Two steering wheels, 200 x 50 mm, sit side by side on one axle, held between two upright plates. Design the outer plate.

Heights are from the floor; lengths from the axle's centre line. The axle is 25 mm, at height 100, and a nut clamps the wheels' inner rings against this plate's inner face, 300 mm from the vertical steering axis. A top plate, 284 mm long, is welded on at height 221. Two pipes, 33.7 mm outside and 25.7 inside, tie the plates together at ±119, height 190.

The pair carries up to 19 kN, and this plate about half. Everything that turns must stay within 352 mm of the steering axis. Keep at least 50 mm off the floor. Indoors; 40 a year.

It is a flat plate in compression between axle and top plate, so a laser-cut S355 profile does the job. At 12 mm thick, the axle presses on its hole with 9,500 / (25 x 12) = 32 MPa. The thickness is there for side loads and a firm clamping face more than for weight.

The plate is as long as the top plate, 284 mm. Its outer corner then lies 343 mm from the steering axis, inside the 352 allowed. The lower edge falls from both ends to a large rounded belly under the axle, about 60 mm above the floor, which leaves 27 mm of steel below the hole.

The axle hole is drilled and reamed, because the laser's edge is too rough for a fit. A 24 mm hole faces each tie pipe and keeps the pipe open for coating.

The part in FreeCAD (millimetres):

```python
"""Outer fork, drawn lying flat: x runs along the plate from the axle's centre line, y is the height from the floor."""

import math

import FreeCAD as App
import Part
from FreeCAD import Vector

ROLL_D = 200
ROLL_BORE = 25
FORK_L = 284
FORK_T = 12
TIE_X = 119
TIE_Z = 190
TIE_HOLE = 24
ROCKER_Z = 221
ENDS = (-1, 1)


def outline(points):
    """A polygon through (x, y) points; a third number rounds that corner."""
    corners = [Vector(p[0], p[1], 0) for p in points]
    starts = []
    ends = []
    arcs = []
    for i, p in enumerate(points):
        corner = corners[i]
        start = end = corner
        arc = []
        if len(p) == 3:
            radius = p[2]
            back = (corners[i - 1] - corner).normalize()
            ahead = (corners[(i + 1) % len(corners)] - corner).normalize()
            half = back.getAngle(ahead) / 2
            start = corner + back * (radius / math.tan(half))
            end = corner + ahead * (radius / math.tan(half))
            middle = corner + (back + ahead).normalize() * (radius / math.sin(half) - radius)
            arc = [Part.Arc(start, middle, end).toShape()]
        starts.append(start)
        ends.append(end)
        arcs.append(arc)
    edges = []
    for i, arc in enumerate(arcs):
        edges += arc
        edges.append(Part.LineSegment(ends[i], starts[(i + 1) % len(starts)]).toShape())
    return Part.Face(Part.Wire(edges))


def holes(diameter, points):
    """Drills for the plate at (x, y) points."""
    return [Part.makeCylinder(diameter / 2, FORK_T + 2, Vector(x, y, -1)) for x, y in points]


FORK_OUTLINE = [(-FORK_L / 2, ROCKER_Z), (-FORK_L / 2, 98, 45), (0, 52, 160), (FORK_L / 2, 98, 45), (FORK_L / 2, ROCKER_Z)]


def fork(bore):
    plate = outline(FORK_OUTLINE).extrude(Vector(0, 0, FORK_T))
    drills = holes(bore, [(0, ROLL_D / 2)])
    drills += holes(TIE_HOLE, [(e * TIE_X, TIE_Z) for e in ENDS])
    return plate.cut(drills)


def make_outer_fork():
    return fork(ROLL_BORE)


result = make_outer_fork()
Part.show(result)
```
